This plate is the machined seat on top of a welded robot pedestal; the robot's cast foot bolts to it.
- Datum: the centre of the seat; x across, y fore and aft.
- Foot: eight M20 screws at (±295, ±180) and (±295, ±65), reaching 24 mm below the seat face. Two 16 mm locating pins at (±295, 0) let a replacement robot land in the same place.
- The foot is open below. Its own floor begins 390 mm from the centre in y, and the seat must close the rest against dust.
- Underneath: a plate 850 (x) by 920 (y), with 24 mm holes under the screws. The seat is welded to it round its edge.
- Load: 18.4 kN m of tipping about x.
- 1,500 a year.

Two things size the plate: thread length, and the opening it closes. At 24 mm thick the M20 threads run right through with 1.2 diameters of engagement. Under 18.4 kN m the worst screw pulls 18.4 x 10⁶ x 180 / 146,500 = 23 kN, where 146,500 is the sum of the squared distances. Held to 100 kN, half of what class 12.9 can take, a screw puts only 66 MPa on the thread's cylinder, so S235 is enough, and it welds well.

The outline is 780 x 820. In y it reaches 410 from the centre and laps 20 mm under the foot's own floor. It leaves 35 and 50 mm of the plate below free for the weld.

The blank is laser-cut. Welding would pull a finished face and pin holes out of true, so the seat is skimmed, drilled, reamed and tapped only on the welded pedestal. The pin holes are 16 H7. The seat is masked when the pedestal is painted.

The part in FreeCAD (millimetres):

```python
"""Seat plate. The origin is at the centre of its underside; the seat face is at z = 24."""

import FreeCAD as App
import Part
from FreeCAD import Vector

LEAD_IN = 0.5


def corners(a, b, about=(0, 0)):
    return [(about[0] + i * a / 2, about[1] + j * b / 2) for i, j in ((1, 1), (-1, 1), (-1, -1), (1, -1))]


SEAT_PLATE = (780, 820, 24)
PLATE_CORNER = 10
SEAT_THREADS = corners(590, 360) + corners(590, 130)
THREAD = 20
SEAT_PINS = [(-295, 0), (295, 0)]
PIN = 16
OVER = 1  # cutters run past the faces


def bore(d, at):
    return Part.makeCylinder(d / 2, SEAT_PLATE[2] + 2 * OVER, Vector(at[0], at[1], -OVER))


def lead_in(d, at):
    """The 45 degree mouth of a bore at the seat face."""
    return Part.makeCone(d / 2, d / 2 + 2 * LEAD_IN, 2 * LEAD_IN, Vector(at[0], at[1], SEAT_PLATE[2] - LEAD_IN))


plate = Part.makeBox(*SEAT_PLATE, Vector(-SEAT_PLATE[0] / 2, -SEAT_PLATE[1] / 2, 0))
upright = [e for e in plate.Edges if e.BoundBox.ZLength > SEAT_PLATE[2] / 2]
plate = plate.makeFillet(PLATE_CORNER, upright)

# Tapped holes, at the thread's nominal size
plate = plate.cut([bore(THREAD, at) for at in SEAT_THREADS])

# H7 bores have a lead-in
plate = plate.cut([bore(PIN, at) for at in SEAT_PINS])
plate = plate.cut([lead_in(PIN, at) for at in SEAT_PINS])

result = plate.removeSplitter()
Part.show(result)
```
